Dirty air passes from a flexible hose, up through a 2 mm shelf, to a duct that lifts off. We want a fixed pipe there, so that the hose stays put when the duct is removed.

Heights are from the shelf's top face. The shelf has a hole 39.6 mm across, with an M4 nut 34 mm to either side of its centre. From below comes the hose's soft cuff, bore 37.4 and 24 long, starting at −4. It must grip by stretch and take a clip. On top, a rubber coupling with a 38.6 mm bore covers the last 16 mm of the pipe, also clipped, and the pipe must end at 73. Clumps need a passage at least 30 mm wide, with nothing to catch on. Suction reaches 12 kPa. The part is hidden and dry. Volume: 2,000 a year.

One ABS moulding can be pipe, flange and both hose seats. The flange's underside is the parting plane: the outside tapers away from it both ways, and the bore widens toward both ends, so two cores meet at that plane and draw straight out.

The bore is 33.4 mm at its narrowest, above the 30 required, and has no step. Its lower end faces the rising dirt, and hair could hang on a square rim there, about 1 mm wide, from 34 to 36 mm across. So the rim's inner edge has a 0.8 mm round, which leaves only 0.2 mm flat. The round widens downward, so the lower core still draws straight out. Below the shelf the spigot runs from 39 to 38.4 mm across and ends at −30, past the cuff. That stretches the cuff by at least 1 mm and still passes the shelf's hole. Above, the pipe is 40.6 mm at its root. It has tapered to between 39.4 and 39.1 where the coupling sits, at least 0.4 over its bore.

Walls go from 3.6 mm at the root to about 2 at the ends, stiff enough under a clip. The flange is 82 × 50 and 3 thick, with a 1.5 mm fillet at the pipe and two 4.5 mm screw holes.

CAD program (FreeCAD, mm):

```python
"""Riser. A stiff pipe through the shelf, on whose top its flange lies at z = 0. It holds the hose below, and the rubber coupling for the duct above."""

import math
import FreeCAD as App
import Part
from FreeCAD import Vector

WALL = 3
DRAFT = 1
CLEAR = {3: 3.4, 4: 4.5, 5: 5.5}  # clearance holes
HOSE_BORE = 38
SPIGOT_BORE = 33
RISER_D, RISER_ENDS, RISER_SCREW_X = 40.6, (-30, 73), 34  # its ends about the shelf's top face


def outline(wide, long, corner, z):
    """A rounded rectangle's wire at height z."""
    x, y = wide / 2 - corner, long / 2 - corner
    spots = [(x, y, 0), (-x, y, 90), (-x, -y, 180), (x, -y, 270)]
    arcs = [Part.makeCircle(corner, Vector(cx, cy, z), Vector(0, 0, 1), a, a + 90) for cx, cy, a in spots]
    edges = []
    for arc, following in zip(arcs, arcs[1:] + arcs[:1]):
        edges += [arc, Part.makeLine(arc.Vertexes[-1].Point, following.Vertexes[0].Point)]
    return Part.Wire(edges)


def tub(size, low, high, draft=DRAFT):
    """A rounded box (wide, long, corner) that has its size at low and narrows toward high."""
    wide, long, corner = size
    less = abs(high - low) * math.tan(math.radians(draft))
    return Part.makeLoft([
        outline(wide, long, corner, low),
        outline(wide - 2 * less, long - 2 * less, corner - less, high),
    ], True, True)


def peg(d, low, high, draft=DRAFT):
    """A drafted round, d across at low, that narrows toward high."""
    height = abs(high - low)
    return Part.makeCone(d / 2, d / 2 - height * math.tan(math.radians(draft)), height,
                         Vector(0, 0, low), Vector(0, 0, high - low))


def rims(shape, z, d):
    """The edges at height z that lie within d across, about the z axis."""
    return [e for e in shape.Edges
            if all(abs(v.Z - z) < 1e-4 and math.hypot(v.X, v.Y) < d / 2 + 1e-4 for v in e.Vertexes)]


def spigot(d, low, high):
    """A hose's or seal's seat, with a lead-in at high."""
    part = peg(d, low, high, 0.6)
    return part.makeChamfer(1.2, rims(part, high, d))


low, top = RISER_ENDS
part = tub((2 * RISER_SCREW_X + 14, 50, 12), 0, WALL)
part = part.fuse(spigot(RISER_D, 0, top)).removeSplitter()
part = part.makeFillet(1.5, rims(part, WALL, RISER_D))
part = part.fuse(spigot(HOSE_BORE + 1, 0, low)).removeSplitter()
part = part.cut([peg(SPIGOT_BORE + 0.4, 0, end, draft=-0.6) for end in RISER_ENDS]).removeSplitter()
part = part.makeFillet(0.8, rims(part, low, SPIGOT_BORE + 2))  # the lower rim meets the dirt, and hair would hang on a square edge
part = part.cut([Part.makeCylinder(CLEAR[4] / 2, WALL + 2, Vector(x, 0, -1)) for x in (RISER_SCREW_X, -RISER_SCREW_X)])

result = part
Part.show(result)
```
